One of these sits at each end of a servo rotor's core, so 4,000 a year. It backs the end row of magnets and gives the balancer somewhere to add small weights all round.

From the axis outward: the shaft's seat is 72.06 mm in diameter, with two opposite keys 10 mm wide whose tops reach radius 39. The keys run 7 mm past the core at each end. Eight magnets, north and south in turn, lie between radius 49 and 56 and end at the core's end face. The stator's bore is 115 mm. In front, a shaft collar 78 mm in diameter stands 8 mm from the core, and the ring must fill that gap, since it places the core; behind the core, the seat runs on for 13 mm. The part must not carry flux from one magnet to the next, and it must stay tight on a steel shaft at 150 °C and 2,000 rpm.

Ordinary steel would short the magnets' end flux, so the ring is stainless 303, which is practically non-magnetic and turns well. It is cut from hollow bar.

The bore is 71.97 mm, 0.09 mm smaller than the seat. Stainless outgrows the shaft by about 72 × 5.5 × 10⁻⁶ × 130 = 0.05 mm at 150 °C, so 0.04 mm of grip is left.

At 110 mm outside, it covers most of the magnets' end faces and clears the stator by 2.5 mm. The 8 mm thickness fills the gap between collar and core, and takes in the keys' 7 mm ends. Two keyways, 10.1 mm wide, reach radius 39.3, so the keys never bottom.

Eight 6 mm holes at radius 46 take the weights. A steel pin that fills one weighs 1.8 g and corrects about 82 g mm; shorter pins give finer steps. The holes lie midway between multiples of 45°, well away from the keyways. Edges have 0.5 mm lead-ins for shrinking on.

The model, in CadQuery:

```python
"""Balance ring."""

import cadquery as cq

LEAD_IN = 0.5
POLES = 8
CORE_BORE = 72
CORE_KEY_W = 10
KEYWAY_W, KEYWAY_TO = CORE_KEY_W + 0.1, CORE_BORE / 2 + 3.3
RING_D, RING_BORE, RING_T, RING_HOLE, RING_HOLE_R = 110, CORE_BORE - 0.03, 8, 6, 46  # shrunk on; still tight at 150 C

ring = (
    cq.Workplane("XY")
    .circle(RING_D / 2)
    .circle(RING_BORE / 2)
    .extrude(RING_T)
    .edges("%CIRCLE")
    .chamfer(LEAD_IN)
    .faces(">Z")
    .workplane(origin=(0, 0, 0))
    .polarArray(RING_HOLE_R, 180 / POLES, 360, POLES)
    .hole(RING_HOLE)  # take balancing weights
)
keyway = cq.Workplane("XY").box(2 * KEYWAY_TO, KEYWAY_W, RING_T, centered=(True, True, False))

result = ring.cut(keyway)
```
